Under the whiteboard of our rolling screen sits a cloth-covered panel. Its lowest member ties the two posts together near the floor, and that is the part wanted here, 1,500 times a year.

Measure from the lower end of the posts. The panel's wooden frame is 15 mm thick and its flat lower edge is at 62 mm; it is glued to this part. A 1 mm cloth comes down the front, passes underneath and goes up the back, with its lowest point at 1 mm. It must not crease or wear through on the fold.

The posts have grooves 17.5 mm wide with floors 1,480 mm apart and 3 mm thick, drilled for M6 x 25 screws at 31 and 56 mm. Shoes and chair legs will hit this area. The panel above weighs less than 4 kg. The brackets of a shelf are bolted to it and press it down with up to 360 N when someone leans on the shelf.

The cloth decides the shape. The lower edge is a full half-round of 7.5 mm radius, so the cloth wraps without a crease. The sides are 15 mm apart, flush with the frame, and the covered rail is 17 mm thick in the 17.5 mm grooves.

The rail fills the height between the cloth's fold and the frame, 60 mm, and has a flat top for the glue. It is extruded in 6063-T6 and sawn to 1,480 mm, so that its ends bear on the groove floors. Metal here takes kicks that would bruise a wooden edge.

Two 5 mm screw ports at 29 and 54 mm above the nose meet the holes in the posts. They are tapped M6, 25 mm deep, and the screws reach 22 mm into them. Their 25 mm spacing keeps the rail from turning when it is kicked. The rest of the section is hollow with 2 mm side walls. If the rail alone carried the panel and the brackets' push, 400 N at mid-span, it would be stressed to about 39 MPa, against a yield strength of 170 MPa, and sag 3 mm.

CAD program (OpenSCAD, mm):

```openscad
// Bottom rail. z = 0 is its nose, 2 mm above the lower end of the posts.

$fn = 96;

WIDTH = 1500;
M6_CORE = 5;
POST_W = 18;
WALL = 2;
GROOVE_D = 8;
INNER = WIDTH - 2 * POST_W;
SPAN = INNER + 2 * GROOVE_D;
FRAME_T = 15;
BOTTOM_H = 60;
PORT_EDGE = 6;
PORT_PITCH = 25;
RAIL_TAP = 25;
BOTTOM_PORTS = [BOTTOM_H - PORT_EDGE - PORT_PITCH, BOTTOM_H - PORT_EDGE];
eps = 0.01;

// An extruded screw port at the tap's core size, open over 60 degrees.
module screw_port(d, z, toward) {
    translate([0, z]) circle(d = d);
    translate([0, z + toward * d / 2]) square([d / 2, d], center = true);
}

// The hollow of a rail, with a screw port above and below it.
module rail_cell(width, ports) {
    translate([0, (ports[0] + ports[1]) / 2])
        offset(r = 1.5) offset(delta = -1.5)
            square([width - 2 * WALL, ports[1] - ports[0] - 7], center = true);
    screw_port(M6_CORE, ports[0], 1);
    screw_port(M6_CORE, ports[1], -1);
}

module round_nosed(width, height, z = 0) {
    translate([0, z])
        hull() {
            translate([0, width / 2]) circle(d = width);
            translate([-width / 2, width / 2]) square([width, height - width / 2]);
        }
}

ports = BOTTOM_PORTS;

module bar() {
    rotate([90, 0, 90])
        linear_extrude(height = SPAN, center = true)
            difference() {
                round_nosed(FRAME_T, BOTTOM_H);
                round_nosed(FRAME_T - 2 * WALL, ports[0] - M6_CORE - WALL, WALL);
                rail_cell(FRAME_T, ports);
            }
}

difference() {
    bar();
    for (s = [-1, 1], z = ports)  // M6
        translate([s * SPAN / 2, 0, z])
            rotate([0, -s * 90, 0])
                translate([0, 0, -eps])
                    cylinder(h = RAIL_TAP + eps, r = 3);
}
```
